A plug-in ion source needs a round base that parts room air from a 10⁻⁵ mbar vacuum, leaks under 10⁻¹⁰ mbar·L/s after baking at 150 °C, and bears 220 N inwards plus 100 N sideways on a plug post, 13.2 mm out. From its air face, it enters a 1.8 mm flange, whose 30 mm bore has a flat 13 mm from the axis, and then centres in a 36 mm mouth. It takes eight fused glass seals (10 ppm/K, 4.36 mm across, 2.9 mm long) evenly on a 17.45 mm circle, the first 22.5° from the key; a 2.95 mm post stub on the axis and a 2.3 mm key wire 3.9 mm off it, opposite the flat, each entering 1 mm; and two strips, 8 x 0.91 mm, standing at 2.7 mm height, 90° from the key, inner faces 16.5 mm from the axis; 600 a year.

The glass decides the metal. 304L shrinks by 18 ppm/K against the glass's 10, so on cooling it grips every seal in compression.

The base is turned from bar, then milled. Its flatted 29.8 mm spigot sets the angle in the flange. The 35.95 mm rim overlaps the flange by 3 mm, which puts the weld seam on the vacuum side, and its 0.8 mm edge radius leads into the mouth.

A 0.9 mm recess leaves a 2.7 mm floor, which the 2.9 mm seals fill. Under 220 N the solid floor sees 3 x 220 x 3.3 / (8π x 2.7²) = 12 MPa. The holes leave 19.6 of 54.8 mm on the pin circle, so the webs see about 33 MPa, and the 1.5 mm left over the post seat 12 x (2.7 / 1.5)² = 39 MPa, against 170 MPa yield. Sideways levering is to be tested.

Post and key seats are blind, 1.2 mm deep, so the post's weld need not be leak-tight. The strip seats are 8.15 mm wide, with 1.6 mm corner reliefs that let square strips sit home.

CAD program (build123d, mm):

```python
"""Header."""

from build123d import *

SLOT_PLAY = 0.15
PIN_CIRCLE = 17.45
PIN_STEP = 45
PIN_ANGLE = {n: -90 + (n - 0.5) * PIN_STEP for n in range(1, 9)}
KEY_Y = -3.9
KEY_SEAT_D = 2.35
POST_SEAT_D = 3
POST_SEAT_DEPTH = 1.2
SEAL_D = 4.4
FLANGE_T = 1.8
SPIGOT_D = 29.8
SPIGOT_FLAT = 12.95
RIM_D, RIM_H, RIM_R, RECESS_D, RECESS_DEPTH = 35.95, 1.8, 0.8, 27.6, 0.9  # the rim centres the head in the block's 36 mouth
DIMPLE_D, DIMPLE_DEPTH, DIMPLE_AT = 2, 0.8, (-12, 3)
HEADER_H = FLANGE_T + RIM_H
EAR_X = 16.5
STRIP_W = 8
STRIP_SEAT = 0.9
STRIP_RELIEF_D = 1.6
ON_BASE = (Align.CENTER, Align.CENTER, Align.MIN)


def polar(radius, angle, z=0):
    return Vector(radius, 0, z).rotate(Axis.Z, angle)


def pin_at(n, z=0):
    return polar(PIN_CIRCLE / 2, PIN_ANGLE[n], z)


def flatted(d, flat):
    with BuildSketch() as outline:
        Circle(d / 2)
        with Locations((0, flat + d / 2)):
            Rectangle(d, d, mode=Mode.SUBTRACT)
    return outline.sketch


with BuildPart() as header:
    extrude(flatted(SPIGOT_D, SPIGOT_FLAT), amount=FLANGE_T)
    with Locations((0, 0, FLANGE_T)):
        Cylinder(RIM_D / 2, RIM_H, align=ON_BASE)
    fillet(header.edges().sort_by(Axis.Z)[-1], RIM_R)
    with Locations((0, 0, HEADER_H)):
        Hole(RECESS_D / 2, RECESS_DEPTH)
        with Locations(DIMPLE_AT):
            Hole(DIMPLE_D / 2, RECESS_DEPTH + DIMPLE_DEPTH)
    with Locations(*[pin_at(n) for n in PIN_ANGLE]):
        Hole(SEAL_D / 2)
    Cylinder(POST_SEAT_D / 2, POST_SEAT_DEPTH, align=ON_BASE, mode=Mode.SUBTRACT)
    with Locations((0, KEY_Y)):
        Cylinder(KEY_SEAT_D / 2, POST_SEAT_DEPTH, align=ON_BASE, mode=Mode.SUBTRACT)
    with BuildSketch(Plane.XY.offset(HEADER_H)):  # seats of the side strips
        with PolarLocations(EAR_X, 2):
            Rectangle(STRIP_W, STRIP_W + SLOT_PLAY, align=(Align.MIN, Align.CENTER))
        with GridLocations(2 * EAR_X, STRIP_W + SLOT_PLAY - STRIP_RELIEF_D, 2, 2):
            Circle(STRIP_RELIEF_D / 2)
    extrude(amount=-STRIP_SEAT, mode=Mode.SUBTRACT)

result = header.part
```
